This part closes the front of a servo motor, carries the rotor's front bearing and bolts the motor to a gearbox. Positions run along the axis from the gearbox joint, positive toward the gearbox.

- Gearbox: Ø110.1 recess, 4 mm deep; four M8 threads on Ø130 at 45°. Screws with 16 mm washers come from the motor side.
- Motor housing: 116 mm square, face at -19, bore Ø102; four M5 tie screws at (±52.5, ±26). A Ø4 dowel stands out 5 mm at (24, -53); it only sets the angle.
- Ball bearing Ø62 × 16, from -27 to -11.
- Bearing cap Ø82, seated at -7.5, with four M4 screws on Ø72 at 45°.
- The winding, Ø67 to Ø94, ends at -32. Keep 4 mm away.
- Loads: 38 Nm motor reaction, 15 kg of motor hanging behind, 195 N along the bearing.
- 1,500 a year.

The bearing must run true to both the housing and the gearbox pilot, and the shape is full of hollows. I cast it in aluminium A356 in a metal mould, then turn the housing spigot and the bearing seat in one chucking from the motor side. The pilot is on the other side, so it is turned in a second, with the shield held on an expanding mandrel in the finished seat.

The seat is a Ø62 tube from -27 to -7.5, which leaves 5 mm to the winding. A 7.5 mm web joins it to the rim. The wells on both sides of the web taper, so the cores draw out.

The Ø102.02 spigot centres the shield in the housing. The dowel's slot is 5 mm long and points at the axis, so it can't fight the spigot.

The corners are scooped out down to a 9 mm flange, which gives the M8 heads and washers room. At 14 kN each, the four screws hold by friction 4 × 14 × 0.15 × 65 = 546 Nm, far above 38 Nm. The M5 threads are 13 mm deep because they are cut in aluminium.

The model, in FreeCAD:

```python
"""Front shield."""

import FreeCAD as App
import Part
from FreeCAD import Vector
from math import atan2, cos, degrees, radians, sin, tan

SLIP = 0.06
SNUG = 0.02
PITCH = {3: 0.5, 4: 0.7, 5: 0.8, 8: 1.25, 12: 1.75}
CLEAR = {3: 3.4, 4: 4.5, 5: 5.5, 8: 9, 10: 11, 12: 13.5}
FRONT_L = 19
BODY = 116
FLANGE_CORNER = 8
FLANGE_T = 9
BLEND = 3
PILOT_D, PILOT_L, FLANGE_PCD = 110, 3.5, 130  # IEC 60072 flange FF130, form B5
POCKET_WALL = 33
POCKET_R = 22
POCKET_LIP = 2.5
TIES = [(sx * 52.5, sy * 26) for sx in (1, -1) for sy in (1, -1)]
TIE_THREAD = 13
DOWEL_D = 4
DOWEL_HOLE = 6
DOWEL_AT = (24, -53)
DOWEL_SLOT = (5, DOWEL_D + SLIP)  # length and width of the slot that a dowel's free end stands in
FRONT_SPIGOT = 102
SPIGOT_L = 5
ROUND_BODY = 160  # a circle that holds the square
B6206 = (30, 62, 16)
X_FRONT_BEARING = -27


def polar(radius, angle):
    return radius * cos(radians(angle)), radius * sin(radians(angle))


def circle_of(pcd, count, start=0):
    return [polar(pcd / 2, start + 360 * k / count) for k in range(count)]


def profile(points):
    """A face in XY through (x, y) points; "C0.5" after a point chamfers its corner, "R1" rounds it."""
    edges, ends = [], []
    for i, (x, y, *corner) in enumerate(points):
        p = Vector(x, y, 0)
        if not corner:
            ends.append((p, p))
            continue
        following = points[(i + 1) % len(points)]
        before = (Vector(points[i - 1][0], points[i - 1][1], 0) - p).normalize()
        after = (Vector(following[0], following[1], 0) - p).normalize()
        size = float(corner[0][1:])
        if corner[0][0] == "C":
            a, b = p + before * size, p + after * size
            edges.append(Part.LineSegment(a, b).toShape())
        else:
            half = before.getAngle(after) / 2
            reach = size / tan(half)
            a, b = p + before * reach, p + after * reach
            middle = p + (before + after).normalize() * (size / sin(half) - size)
            edges.append(Part.Arc(a, middle, b).toShape())
        ends.append((a, b))
    for i in range(len(ends)):
        edges.append(Part.LineSegment(ends[i - 1][1], ends[i][0]).toShape())
    return Part.Face(Part.Wire(Part.sortEdges(edges)[0]))


def half_section(outside, inside):
    """The half section between two turned contours."""
    points = [*outside, *reversed(inside)]
    section = profile([(d / 2, z, *corner) for d, z, *corner in points])
    return section.rotated(Vector(0, 0, 0), Vector(1, 0, 0), 90)


def octagon(width, corner, z=0, blend=BLEND):
    """A square with its corners cut off and the edges blended."""
    a, b = width / 2, width / 2 - corner
    points = [(a, b), (b, a), (-b, a), (-a, b), (-a, -b), (-b, -a), (b, -a), (a, -b)]
    return profile([(x, y, f"R{blend}") for x, y in points]).translated(Vector(0, 0, z))


def corner_pockets(z):
    """The four scoops that let the flange screws in."""
    edge, lip, far = BODY / 2, POCKET_WALL - POCKET_LIP, POCKET_WALL + POCKET_R
    points = [(POCKET_WALL, far), (lip, edge), (lip, edge + 5), (edge + 5, edge + 5), (edge + 5, lip), (edge, lip), (far, POCKET_WALL)]
    points = [Vector(x, y, z) for x, y in points]
    middle = far - POCKET_R * cos(radians(45))
    arc = Part.Arc(points[-1], Vector(middle, middle, z), points[0]).toShape()
    pocket = Part.Face(Part.Wire(Part.makePolygon(points).Edges + [arc]))
    return [pocket.rotated(Vector(0, 0, 0), Vector(0, 0, 1), 90 * k) for k in range(4)]


def dowel_slot(place, z):
    """A slot that points at the axis: the spigot alone centres the joint, and the dowel only clocks it."""
    length, width = DOWEL_SLOT
    r = width / 2
    c = length / 2 - r
    slot = Part.Face(Part.Wire([
        Part.LineSegment(Vector(-c, -r, 0), Vector(c, -r, 0)).toShape(),
        Part.Arc(Vector(c, -r, 0), Vector(c + r, 0, 0), Vector(c, r, 0)).toShape(),
        Part.LineSegment(Vector(c, r, 0), Vector(-c, r, 0)).toShape(),
        Part.Arc(Vector(-c, r, 0), Vector(-c - r, 0, 0), Vector(-c, -r, 0)).toShape(),
    ]))
    turn = App.Rotation(Vector(0, 0, 1), degrees(atan2(place[1], place[0])))
    slot.Placement = App.Placement(Vector(*place, z), turn)
    return slot


def tapped(d, depth, point, normal):
    """A blind thread down from the face at point; the tap drill goes two pitches deeper."""
    core, drilled = d - PITCH[d], depth + 2 * PITCH[d]
    contour = [(core, -drilled), (core, -depth), (d, -depth), (d, 0)]
    section = half_section(contour, [(0, -drilled - core / 2 / tan(radians(70))), (0, 0)])
    thread = section.revolve(Vector(0, 0, 0), Vector(0, 0, 1), 360)
    thread.Placement = App.Placement(Vector(*point), App.Rotation(Vector(0, 0, 1), normal))
    return thread


UP, DOWN = Vector(0, 0, 1), Vector(0, 0, -1)
CAP_SEAT = -7.5
CAP_PCD = 72
CAP_THREAD = 12
FRONT_OUTSIDE = [(FRONT_SPIGOT + SNUG, -FRONT_L - SPIGOT_L, "C0.5"), (FRONT_SPIGOT + SNUG, -FRONT_L), (ROUND_BODY, -FRONT_L), (ROUND_BODY, 0),
                 (PILOT_D, 0), (PILOT_D, PILOT_L, "C0.5")]
FRONT_WELL = [(96, -FRONT_L - SPIGOT_L), (94, -15, "R1.5"), (82, -15, "R1.5"), (80, X_FRONT_BEARING)]
FRONT_BORE = [(B6206[1], X_FRONT_BEARING, "C0.5"), (B6206[1], CAP_SEAT, "C0.5"), (98, CAP_SEAT, "R1"), (100, PILOT_L)]

shield = half_section(FRONT_OUTSIDE, FRONT_WELL + FRONT_BORE).revolve(Vector(0, 0, 0), Vector(0, 0, 1), 360)
shield = shield.common(octagon(BODY, FLANGE_CORNER, -2 * FRONT_L).extrude(UP * (4 * FRONT_L)))

cuts = [pocket.extrude(DOWN * FRONT_L) for pocket in corner_pockets(-FLANGE_T)]
for x, y in circle_of(FLANGE_PCD, 4, 45):
    cuts.append(Part.makeCylinder(CLEAR[8] / 2, 4 * FRONT_L, Vector(x, y, -2 * FRONT_L)))
for p in TIES:
    cuts.append(tapped(5, TIE_THREAD, (*p, -FRONT_L), DOWN))
cuts.append(dowel_slot(DOWEL_AT, -FRONT_L).extrude(UP * DOWEL_HOLE))
for p in circle_of(CAP_PCD, 4, 45):
    cuts.append(tapped(4, CAP_THREAD, (*p, CAP_SEAT), UP))
for tool in cuts:
    shield = shield.cut(tool)

result = shield.removeSplitter()
Part.show(result)
```
